This is the centre plate of a 450 mm delivery quadcopter: it ties four arms together and shares out 60 A from the battery. From the craft's centre, x aft, each arm bolts on underneath with M3 at 37.5 and 53 mm out, 10.5 either side of its 45° line, and sends its wires up at 43.5.

A camera unit hangs on dampers with 5 mm necks at (-70, ±20) and (-46, ±14). Its 23 mm cup stands through the plate at (-60, 0), with leads rising behind, and its 4.4 mm catch posts at (-61, ±20.3). Also fitted are boards on a 30.5 mm square of pressed-in M3 spacers with 4.2 mm shanks, soldered power posts with 4.2 mm shanks at (23.5, ±5), a battery socket with pins at (39.2, ±3.6), canopy pillars at (-28, ±9) and (24, ±17.5), and a 12 mm strap at the tail, 16 to the right (+y). The canopy is 103 mm wide inside. Each arm brings 9 N at 225 mm. A battery tray joins the arms again 37.5 mm below the plate. We need 1,000 a year.

Structure and power supply want the same place, so one 2 mm FR4 circuit board does both. Its copper carries the current, and its outline is routed.

The plate is about 129 by 100 mm, with its corners cut to follow the canopy. Sixteen 3.2 mm holes take the arms. Each arm's pairs lie 15.5 mm apart, so the lift's moment about the outer pair, 9 × 172 = 1.55 N m, puts about 50 N on each inner screw even without help from below.

An open bay of 13.5 mm radius leaves the camera's cup 2 mm to sway, with a notch behind it for the leads. The catch posts pass 7 mm holes, 1.3 mm clear all round. Each arm's wires rise through a slot of 9 by 13.5 mm between its screws. Two slots at the sides let signal leads cross the plate. At the tail, a slot and an edge notch leave a bar 3.5 mm wide for the strap's eye.

CAD program (FreeCAD, mm):

```python
"""Deck."""

import math
import FreeCAD as App
import Part
from FreeCAD import Vector

ARM_ANGLES = (45, 135, 225, 315)  # rear right, front right, front left, rear left
ROOT_SCREW_IN = 37.5
ROOT_SCREW_OUT = 53
ROOT_SCREW_Y = 10.5
COLUMN_SCREWS = [(ROOT_SCREW_OUT, s * ROOT_SCREW_Y) for s in (-1, 1)]
TABLE_SCREWS = [(ROOT_SCREW_IN, s * ROOT_SCREW_Y) for s in (-1, 1)]
STRAP_W = 12
TAIL_STRAP_Y, EYE_SLOT = 16, 2.2
DECK_BAR = (49.5, 53)
DECK_T = 2
DECK_TAIL = 55
DECK_EDGE = [(DECK_TAIL, 25.5), (30.5, 50), (-30.5, 50), (-52, 28.5), (-73.7, 25.2), (-74.7, 12)]
DECK_BAY_R, LEAD_NOTCH_X, LEAD_NOTCH_W = 13.5, -43.5, 8  # round the gimbal's cup, and its leads' way behind it
WIRE_SLOT_X, WIRE_SLOT_L, WIRE_SLOT_W = 43.5, 9, 13.5  # an arm's leads rise through it
SIGNAL_SLOT_Y, SIGNAL_SLOT_L, SIGNAL_SLOT_W = 27, 10, 4.5
STACK = 30.5  # standard M3 square of flight boards
STACK_HOLES = [(x * STACK / 2, y * STACK / 2) for x in (-1, 1) for y in (-1, 1)]
BOARD_HOLE = 3.2
SPACER_HOLE = 4.2
POWER_POSTS = [(23.5, 5), (23.5, -5)]
POWER_POST_HOLE = 4.3
SOCKET_X = 38
SOCKET_PITCH = 7.2
SOCKET_PINS, SOCKET_PIN_HOLE = [(SOCKET_X + 1.2, s * SOCKET_PITCH / 2) for s in (-1, 1)], 2.7
PILLARS = [(-28, -9), (-28, 9), (24, -17.5), (24, 17.5)]
YAW_X = -60
DAMPERS = [(-70, -20), (-70, 20), (-46, -14), (-46, 14)]
DAMPER_NECK = 5
DROP_POSTS = [(-61, -20.3), (-61, 20.3)]
DROP_HOLE = 7


def turned(x, y, angle):
    c, s = math.cos(math.radians(angle)), math.sin(math.radians(angle))
    return x * c - y * s, x * s + y * c


def on_arms(spots):
    return [turned(x, y, a) for a in ARM_ANGLES for x, y in spots]


def upright_edges(shape):
    return [e for e in shape.Edges if e.BoundBox.ZLength > DECK_T / 2]


def slab(x, y, radius):
    """A rounded rectangle between the given limits, as thick as the deck."""
    box = Part.makeBox(x[1] - x[0], y[1] - y[0], DECK_T, Vector(x[0], y[0], 0))
    return box.makeFillet(radius, upright_edges(box))


def centred(middle, size):
    return middle - size / 2, middle + size / 2


outline = [Vector(x, y, 0) for x, y in DECK_EDGE + [(x, -y) for x, y in DECK_EDGE[::-1]]]
deck = Part.Face(Part.makePolygon(outline + outline[:1])).extrude(Vector(0, 0, DECK_T))

# bay for the gimbal's cup, open to the front
a = Vector(YAW_X - 2 * DECK_BAY_R, -DECK_BAY_R, 0)
b = Vector(YAW_X, -DECK_BAY_R, 0)
c = Vector(YAW_X, DECK_BAY_R, 0)
d = Vector(YAW_X - 2 * DECK_BAY_R, DECK_BAY_R, 0)
bay = Part.Wire([
    Part.LineSegment(a, b).toShape(),
    Part.Arc(b, Vector(YAW_X + DECK_BAY_R, 0, 0), c).toShape(),
    Part.LineSegment(c, d).toShape(),
    Part.LineSegment(d, a).toShape(),
])
deck = deck.cut(Part.Face(bay).extrude(Vector(0, 0, DECK_T)))
deck = deck.makeFillet(2, [e for e in upright_edges(deck) if abs(e.CenterOfMass.x - YAW_X) > 0.1])

cuts = [slab((YAW_X, LEAD_NOTCH_X), centred(0, LEAD_NOTCH_W), 2)]
for x in ((DECK_BAR[0] - EYE_SLOT, DECK_BAR[0]), (DECK_BAR[1], DECK_TAIL + 2)):
    cuts.append(slab(x, centred(TAIL_STRAP_Y, STRAP_W + 2), 1))
wire_slot = slab(centred(WIRE_SLOT_X, WIRE_SLOT_L), centred(0, WIRE_SLOT_W), 2)
for angle in ARM_ANGLES:
    cuts.append(wire_slot.rotated(Vector(0, 0, 0), Vector(0, 0, 1), angle))
for y in (-SIGNAL_SLOT_Y, SIGNAL_SLOT_Y):
    cuts.append(slab(centred(0, SIGNAL_SLOT_L), centred(y, SIGNAL_SLOT_W), 2))
for spots, d in ((on_arms(COLUMN_SCREWS + TABLE_SCREWS) + PILLARS, BOARD_HOLE), (STACK_HOLES, SPACER_HOLE), (DAMPERS, DAMPER_NECK), (DROP_POSTS, DROP_HOLE),
                 (POWER_POSTS, POWER_POST_HOLE), (SOCKET_PINS, SOCKET_PIN_HOLE)):
    for x, y in spots:
        cuts.append(Part.makeCylinder(d / 2, DECK_T, Vector(x, y, 0)))

result = deck.cut(cuts)
Part.show(result)
```
